- The visible link between shoulder and elbow of a robot that holds a tray. The arm doesn't move.
- Datum: the shoulder's axis, measured along the arm.
- Shoulder socket: 25.2 mm bore, its floor 14 mm behind the axis. An M5 x 16 screw enters from above, on the axis.
- Elbow socket: 25.2 mm bore, its floor 166 mm ahead. An M5 x 16 screw enters from below, 155 mm ahead.
- Both screw heads seat 17 mm from the arm's centre line and must pull the arm tight against its socket.
- Load: up to 22 N m of bending at the shoulder.
- Touched by guests, wiped daily.
- 400 a year.

Both screws pull the arm toward them, so the arm itself needs the thread. A tube's wall would hold only a few turns. A solid 25 mm rod takes 14 mm of M5 thread, of which the screw uses 11.5 mm.

6061-T6 bar comes at that diameter and polishes well, so the visible surface needs no paint to chip. The rod is sawn to 180 mm and bottoms in both sockets, which fixes the arm's length without measuring. A 1 mm chamfer at each end leads it in.

The two threads enter from opposite sides, so a jig drills both and keeps them in one plane. Through a tapped hole the section keeps about 1,160 mm³. 22 N m gives 19 MPa there, against a yield near 275.

The model, in build123d:

```python
"""Upper arm. z runs from the shoulder's axis toward the elbow, and +y is the arm's top."""

from build123d import *

UPPER_ARM = 170
ARM_D = 25
ARM_LEAD = 1
ARM_TAP = 14
ELBOW_SEAT = 4
ELBOW_SCREW = 15
ARM_TAIL = 14
ON_FLOOR = (Align.CENTER, Align.CENTER, Align.MIN)
FRONT = (0, -1, 0)
BACK = (0, 1, 0)
ARC = "arc"


def drill(at, along, d, depth):
    """A round hole in the part that is being built."""
    with Locations(Plane(at, z_dir=along)):
        Cylinder(d / 2, depth, align=ON_FLOOR, mode=Mode.SUBTRACT)


def contour(profile):
    """The edges of a turned profile, x along the axis and y the radius."""
    edges, way = [], Vector(0, 1)
    for a, b in zip(profile, profile[1:]):
        edges.append(Edge.make_tangent_arc(a[:2], way, b[:2]) if ARC in b else Edge.make_line(a[:2], b[:2]))
        way = edges[-1] % 1
    return edges


def turned(profile, axis=Axis.Z):
    plane = Plane.XY if axis == Axis.X else Plane.ZX
    revolve(plane * Face(Wire([*contour(profile), Edge.make_line(profile[-1][:2], profile[0][:2])])), axis)


def rod_profile(span, d, lead):
    """A bar with a lead-in at each end."""
    return [(span[0], 0), (span[0], d / 2 - lead), (span[0] + lead, d / 2), (span[1] - lead, d / 2), (span[1], d / 2 - lead), (span[1], 0)]


UPPER_ARM_SPAN = (-ARM_TAIL, UPPER_ARM - ELBOW_SEAT)
UPPER_ARM_TAPS = [(0, Vector(FRONT)), (UPPER_ARM - ELBOW_SCREW, Vector(BACK))]


def arm_rod(span, taps):
    turned(rod_profile(span, ARM_D, ARM_LEAD))
    for z, way in taps:
        drill(Vector(0, 0, z) - way * (ARM_D / 2), way, 5, ARM_TAP)
        drill(Vector(0, 0, z) - way * (ARM_D / 2), way, 4.2, ARM_TAP + 2)


with BuildPart() as part:
    arm_rod(UPPER_ARM_SPAN, UPPER_ARM_TAPS)

result = part.part
```
